In a pool robot's freewheel, this part turns with the drive shaft, drives a sliding toothed dog and backs up its spring. Distances run outward from the inner end of the shaft's flat.

- Shaft: 8 mm, flat 3 mm from its axis, from 0 to 22.
- Dog: bore 11.6 mm. Its back is at 9.5 when engaged and moves to 7. Three jaws on its back, radius 8 to 10.5 and 58° wide, reach 5.5 mm inward.
- Spring: 15 mm outside, 13.6 mm inside, 8 mm long when fitted, 3 N.
- The pinion beyond, free on the shaft, has its face at 14 and must not be rubbed. Its teeth, at a radius of 7 to 11, reach inward to 12.1; they are square on one side and have a 22° ramp on the other.
- All within a 28 mm circle.
- Torque up to 1.5 N m. Astern, the ramps must push the dog inward while it carries torque, even with sandy, dry-running friction of 0.6. The spring slides it outward again once the torque is off.
- Chlorinated water. 30,000 a year.

The dog must slide while it carries torque, so where it is driven matters most. On the shaft's flat the torque would act at about 2.6 mm from the axis. Jaws at a mean radius of 9.25 mm cut that force, and its friction, to less than a third. With friction of 0.6, the ramps push the dog inward with 1 / tan(22° + 31°) = 0.75 of the force round its teeth, which act at 9 mm. The jaws hold it back with 0.6 x 9 / 9.25 = 0.58 of that force, so it slides, and the rest overcomes the spring from about 20 N on. On the flat, friction would be about twice the force at the teeth, and the dog would jam.

The seat is therefore a 22 mm disc, 1.5 mm thick, with three jaws 5.2 mm high and a round hub of 11.5 mm on which the dog slides. The spring lies between hub and jaws. Engaged, the jaws share about 2.1 mm of full height, so 162 N gives roughly 10 MPa. The hub ends 0.3 mm short of the pinion.

Acetal slides well wet and does not rust. Moulding forms jaws and keyed bore together. The bore fits closely over its outer 6 mm and then opens for draft. At 1.5 N m its flat sees about 107 MPa at the edge over that length. It will yield there until more of the flat bears, so repeated stalls must be tested.

CAD program (build123d, mm):

```python
"""Spring seat. Keyed on the shaft's flat, against its inner end. Its jaws turn the dog as far out as the dog's teeth lie, so that the dog lifts freely under torque.
z runs outward along the shaft; the inner end of the flat, from which the brief measures, lies at z = 86"""

import math
from build123d import *

DRAFT = 1
FINE = 0.6
END_PLAY = 0.3
SHAFT_D = 8
SHAFT_FLAT_X = 86
FLAT = 1
DOG_LIFT = 2
DOG_R = (7, 11)
DOG_X, DOG_DISC, DOG_TRAVEL, SPRING_SEAT, SEAT_HUB_D = 98, 2.5, 2.5, 1.5, 11.5
JAWS, JAW_ANGLE, JAW_R = 3, 58, (8, 10.5)  # by which the spring seat turns the dog
JAW_L = DOG_X - DOG_DISC - DOG_TRAVEL - SHAFT_FLAT_X - SPRING_SEAT


def lean(length, draft=DRAFT):
    return abs(length) * math.tan(math.radians(draft))


def peg(d, z0, z1, draft=DRAFT):
    """A round boss or hole, d across at z0, that narrows toward z1."""
    plane = Plane((0, 0, z0), (1, 0, 0), (0, 0, math.copysign(1, z1 - z0)))
    if not draft:
        return Solid.make_cylinder(d / 2, abs(z1 - z0), plane)
    return Solid.make_cone(d / 2, d / 2 - lean(z1 - z0, draft), abs(z1 - z0), plane)


def hub_bore(d, seat, mouth, straight=7.8, flat=FLAT):
    """A hub's hole, with its flat on +x: straight from seat, then opening toward mouth."""
    knee = seat + math.copysign(straight, mouth - seat)
    profile = [(d / 2, seat), (d / 2, knee), (d / 2 + lean(mouth - knee, FINE), mouth)]
    hole = turned((0, seat), *profile, (0, mouth))
    beyond = Wire.make_polygon([*((r - flat, -d, z) for r, z in profile), (d, -d, mouth), (d, -d, seat)])
    return hole.cut(Solid.extrude(Face(beyond), (0, 2 * d, 0))) if flat else hole


def sector(r0, r1, a0, a1, z):
    at = lambda r, a: (r * math.cos(math.radians(a)), r * math.sin(math.radians(a)), z)
    arcs = [Edge.make_three_point_arc(at(r, a0), at(r, (a0 + a1) / 2), at(r, a1)) for r in (r0, r1)]
    return Face(Wire([arcs[0], Edge.make_line(at(r0, a1), at(r1, a1)), arcs[1], Edge.make_line(at(r1, a0), at(r0, a0))]))


def turned(*points):
    """A solid of revolution about z from (r, z) points."""
    return Solid.revolve(Face(Wire.make_polygon([(r, 0, z) for r, z in points])), 360, Axis.Z)


CUT = Mode.SUBTRACT


def jaw(z0, z1):
    """One jaw of dog or spring seat, from its root at z0 to its tip, which has a lead-in."""
    way = math.copysign(1, z1 - z0)
    level = lambda z, less: sector(JAW_R[0] + less, JAW_R[1] - less, (a := math.degrees(less / JAW_R[0])), JAW_ANGLE - a, z).outer_wire()
    taper = lean(z1 - z0, FINE)
    return Solid.make_loft([level(z0, 0), level(z1 - way * 0.3, taper), level(z1, taper + 0.3)], ruled=True)


face, end = SHAFT_FLAT_X + SPRING_SEAT, DOG_X + DOG_LIFT - END_PLAY
with BuildPart() as seat:
    add([peg(2 * DOG_R[1], SHAFT_FLAT_X, face, 0), peg(SEAT_HUB_D, face, end, FINE)])
    chamfer(seat.edges().group_by(Axis.Z)[-1], 0.4)
    with PolarLocations(0, JAWS, 180 / JAWS):
        add(jaw(face, face + JAW_L - END_PLAY))
    add(hub_bore(SHAFT_D + 0.1, end, SHAFT_FLAT_X, 6), mode=CUT)

result = seat.part
```
